On the outside of a robot's lower arm a padded cable bundle, 44 mm thick, runs lengthwise and needs holding. Take the centre of the arm's mounting pad as datum. The pad is 24 mm high along the arm and 120 mm wide, with two M6 threads 90 mm apart across the arm. Its face stands 10 mm out from the casting round it, and 12 mm out from the casting behind the saddle.

The bundle is gripped 70 mm below the datum by a saddle with two M5 screws, 76 mm apart, whose nuts and screw ends need 8 mm behind the sheet. The operator will later tie hoses of his own beside the bundle, below the saddle. The arm swings fast, so allow 50 N in any direction. Hands reach in here during service. 500 a year.

A flat sheet on the pad would clear the saddle's nuts, with 12 mm behind it for their 8, but fingers couldn't get in to hold them. Instead of spacers I fold more stand-off into the piece: a trough 34 mm long sits on the pad, and 45° flanks lift the rest 18 mm further out, which makes 30 mm behind the saddle. The folds also stiffen the sheet across its width.

It is 3 mm S235, 164 mm wide, laser-cut and bent. Two 6.6 mm holes in the trough take the M6 screws. The long leg runs down 120 mm from the fold and holds the saddle on two 5.5 mm holes, 76 mm apart. Near its lower end two 7 mm holes, 128 mm apart, take ties for the operator's hoses, outside the bundle. A short leg of 16 mm finishes the upper side. Corners are rounded to 4 mm, the edges are tumbled for the sake of hands, and powder coating protects the steel.

The part in OpenSCAD (millimetres):

```openscad
// Lower harness plate.
//
// x runs up the arm from the plate's lower end, and z points away from the arm.
// The centre of the arm's pad is at x = 155.4, y = 0, z = -18.4.

$fn = 96;
eps = 1;

CLEARANCE_5 = 5.5;
CLEARANCE_6 = 6.6;

PLATE_SCREW_SPAN = 90;
SADDLE_SPAN = 76;
PLATE_T = 3;
DIP = 26;
DIP_L = 34;

below = 120;
above = 16;
saddle = 85;
spare = 34;
width = 164;
corner_r = 4;

// legs: lengths to the sharp corners of the underside.
// angles: the bends between them, positive upward.
legs = [below, DIP, DIP_L, DIP, above];
angles = [-45, 45, 45, -45];

// holes: [leg, along, across, d]
// Screwed down in a trough; spare holes take the ties of a user's lines.
holes = [
    for (s = [-1, 1]) [2, DIP_L / 2, s * PLATE_SCREW_SPAN / 2, CLEARANCE_6],
    for (s = [-1, 1]) [0, spare, s * 64, 7],
    for (s = [-1, 1]) [0, saddle, s * SADDLE_SPAN / 2, CLEARANCE_5]
];

function heading(leg) = leg == 0 ? 0 : heading(leg - 1) + angles[leg - 1];
function start(leg) = leg == 0 ? [0, 0]
    : start(leg - 1) + legs[leg - 1] * [cos(heading(leg - 1)), sin(heading(leg - 1))];
function normal(angle) = [-sin(angle), cos(angle)];

// One face of bend k; the inside radius of each bend is one thickness.
function bend(k, top, steps = 12) =
    let (
        a = angles[k],
        s = sign(a),
        under_r = a > 0 ? 2 * PLATE_T : PLATE_T,
        r = under_r - (top ? s * PLATE_T : 0),
        centre = start(k + 1) + s * under_r / cos(a / 2) * normal(heading(k) + a / 2)
    )
    [for (i = [0 : steps]) centre - s * r * normal(heading(k) + a * i / steps)];

length = start(len(legs) - 1)[0] + above;

// The folded section, running past both ends of the plate.
module section() {
    last = len(angles) - 1;
    underside = [for (k = [0 : last]) each bend(k, false)];
    top = [for (k = [0 : last]) each bend(k, true)];
    polygon(concat(
        [[-eps, 0]],
        underside,
        [[length + eps, 0], [length + eps, PLATE_T]],
        [for (i = [len(top) - 1 : -1 : 0]) top[i]],
        [[-eps, PLATE_T]]
    ));
}

module outline() {
    offset(r = corner_r)
        translate([corner_r, corner_r - width / 2])
            square([length - 2 * corner_r, width - 2 * corner_r]);
}

// A place on the underside of a leg; z points toward the top.
module place(leg, along = 0, across = 0) {
    translate([start(leg)[0], 0, start(leg)[1]])
        rotate([0, -heading(leg), 0])
            translate([along, across, 0])
                children();
}

difference() {
    intersection() {
        rotate([90, 0, 0])
            linear_extrude(width + 2 * eps, center = true)
                section();
        translate([0, 0, -DIP - eps])
            linear_extrude(DIP + PLATE_T + 2 * eps)
                outline();
    }
    for (h = holes)
        place(h[0], h[1], h[2])
            translate([0, 0, -eps])
                cylinder(d = h[3], h = PLATE_T + 2 * eps);
}
```
